The cook pushes and turns this knob to set a gas flame, and reads the setting from it across the kitchen. Distances are from the front panel.

- Stem: 8 mm in diameter with a flat, 6.5 mm across it and 20 mm long. The flat is uppermost at off, and the tip stands 21.5 mm out.
- The stem moves 3 mm toward the panel when pushed, with up to 20 N. Turning takes up to 0.2 N·m. Seen by the cook, it turns anticlockwise from off, to full at 90° and to low at 160°, where it stops.
- A fixed ring surrounds the knob, 10 mm high with a 45 mm bore.
- A separate U-shaped spring strip grips the stem's flat and back. It is 4 mm wide, 18 mm long and 8.6 mm across, and its closed end lies just beyond the stem's tip. The knob must hold it.
- Greasy, wet hands; warm air from the burners.
- 250,000 a year.

The knob is injection moulded in PA6, which stands the warmth and grease and gives the whole shape in one shot, with 2 mm walls.

For wet hands there is a grip bar, 35 mm long, 14 mm wide and 15 mm high, on a 42 mm disc. At 0.2 N·m the fingers push with only about 6 N at its ends. The bar is upright at off and level at full. But its two ends look alike, and at low it leans only 20° from upright, so from across the kitchen a plain bar at low could pass for off. A line 3 mm wide and 12 mm long therefore runs along the bar's crest, from the middle toward the end that is uppermost at off; at low it points down. It stands 0.5 mm proud, so that after moulding a silicone die can hot-stamp it in a contrasting colour without touching the crest beside it. The disc clears the ring's bore by 1.5 mm all round.

The knob's rear rim sits 4.5 mm from the panel, which leaves 1.5 mm after the 3 mm push. The ring hides this rim, so the mould's parting line and gate are placed there.

The hub's D-shaped bore is 17 mm deep. Its draft narrows the play from 0.2 mm at the mouth to almost nothing at the floor, which steadies the knob. A deeper slot across the bore, 19.5 mm deep, holds the spring strip.

CAD program (CadQuery, mm):

```python
"""Knob, drawn at off with y up. z = 0 is its rear rim, 4.5 mm from the panel, and z runs toward the cook."""

import math

import cadquery as cq

FRONT_Y = -234
KNOB_D, KNOB_H, KNOB_WALL, KNOB_GAP, KNOB_BEAD = 42, 7, 2, 4.5, 0.7
GRIP_W, GRIP_L, GRIP_H, GRIP_DROP = 14, 35, 15, 1.5
MARK_W, MARK_L, MARK_H = 3, 12, 0.5
HUB_WALL = 1.6
HUB_DRAFT = 0.6
HUB_PLAY = 0.2
CLIP_W = 4
CLIP_T = 0.5
CLIP_R = 2
CLIP_BOW = 0.9
CLIP_NIP = 0.35
TAP_Y = FRONT_Y + 17
STEM_D = 8
STEM_FLAT = 6.5
STEM_Z = 1.5
STEM_L = 37
HUB_DEEP = STEM_Z + STEM_L - (TAP_Y - FRONT_Y) - KNOB_GAP
CLIP_Y, CLIP_DEEP, CLIP_JAW = (STEM_FLAT - STEM_D) / 2, HUB_DEEP + CLIP_R + CLIP_T, (STEM_FLAT + CLIP_T) / 2 - CLIP_NIP


def d_section(d, across_flat, grow):
    """A round with a flat at +y, grown all round."""
    r = d / 2 + grow
    y = across_flat - d / 2 + grow
    x = math.sqrt(r**2 - y**2)
    return cq.Workplane("XY").moveTo(-x, y).threePointArc((0, -r), (x, y)).close()


def knob_form(inset):
    """The disc and its grip bar with a rounded crest, shrunk by the inset."""
    flare = 2 * KNOB_H * math.tan(math.radians(3))  # the grip has its nominal size at KNOB_H
    nose = (
        cq.Workplane("YZ", origin=(-KNOB_D / 2, -GRIP_DROP - 2, KNOB_H + GRIP_H - GRIP_L))
        .circle(GRIP_L - inset)
        .extrude(KNOB_D)
    )
    grip = (
        cq.Workplane("XY", origin=(0, -GRIP_DROP, 0))
        .slot2D(GRIP_L - 2 * inset + flare, GRIP_W - 2 * inset + flare, 90)
        .extrude(KNOB_H + 2 * GRIP_H, taper=3)
        .intersect(nose)
        .faces(">Z")
        .edges()
        .fillet(2.5 - inset)
    )
    disc = cq.Solid.makeCone(KNOB_D / 2 - inset + 0.2, KNOB_D / 2 - inset, KNOB_H - inset)
    form = cq.Workplane(obj=disc).faces(">Z").edges().fillet(1).union(grip)
    root = [e for f in form.faces().vals() for w in f.innerWires() for e in w.Edges()]
    return form.newObject(root).fillet(0.8 + inset / 2)


slot = 2 * (CLIP_JAW + CLIP_BOW) + CLIP_T

# hub
hub_section = cq.Sketch().rect(STEM_D + 2 * HUB_WALL, slot + 2 * HUB_WALL).vertices().fillet(4.5)
hub = (
    cq.Workplane("XY", origin=(0, CLIP_Y, 0))
    .placeSketch(hub_section)
    .extrude(KNOB_H + GRIP_H, taper=-HUB_DRAFT)
    .intersect(knob_form(KNOB_WALL / 2))
)

bead = cq.Solid.makeTorus(KNOB_D / 2 - KNOB_BEAD - 0.2, KNOB_BEAD, cq.Vector(0, 0, KNOB_H - 0.3), cq.Vector(0, 0, 1))

# raised line on the crest, uppermost at off; hot-stamped in a contrasting colour
mark = (
    cq.Workplane("YZ", origin=(-MARK_W / 2, -GRIP_DROP - 2, KNOB_H + GRIP_H - GRIP_L))
    .circle(GRIP_L + MARK_H)
    .circle(GRIP_L - MARK_H)  # rooted in the wall
    .extrude(MARK_W)
    .intersect(cq.Workplane("XY", origin=(0, MARK_L / 2, KNOB_H)).rect(2 * MARK_W, MARK_L).extrude(2 * GRIP_H))
)
stem_hole = d_section(STEM_D, STEM_FLAT, HUB_PLAY).extrude(HUB_DEEP, taper=HUB_DRAFT)
clip_slot = (
    cq.Workplane("XY", origin=(0, CLIP_Y, 0))
    .rect(CLIP_W + 0.25, slot)  # narrows to 0.15 tight on the clip's heel
    .extrude(CLIP_DEEP, taper=HUB_DRAFT)
)
clip_bore = cq.Workplane("XY").circle(STEM_D / 2 - 1).extrude(CLIP_DEEP)

knob = (
    hub.union(knob_form(0).cut(knob_form(KNOB_WALL)))
    .union(cq.Workplane(obj=bead))
    .union(mark)
    .cut(stem_hole)
    .cut(clip_slot)
    .cut(clip_bore)
)

result = knob
```
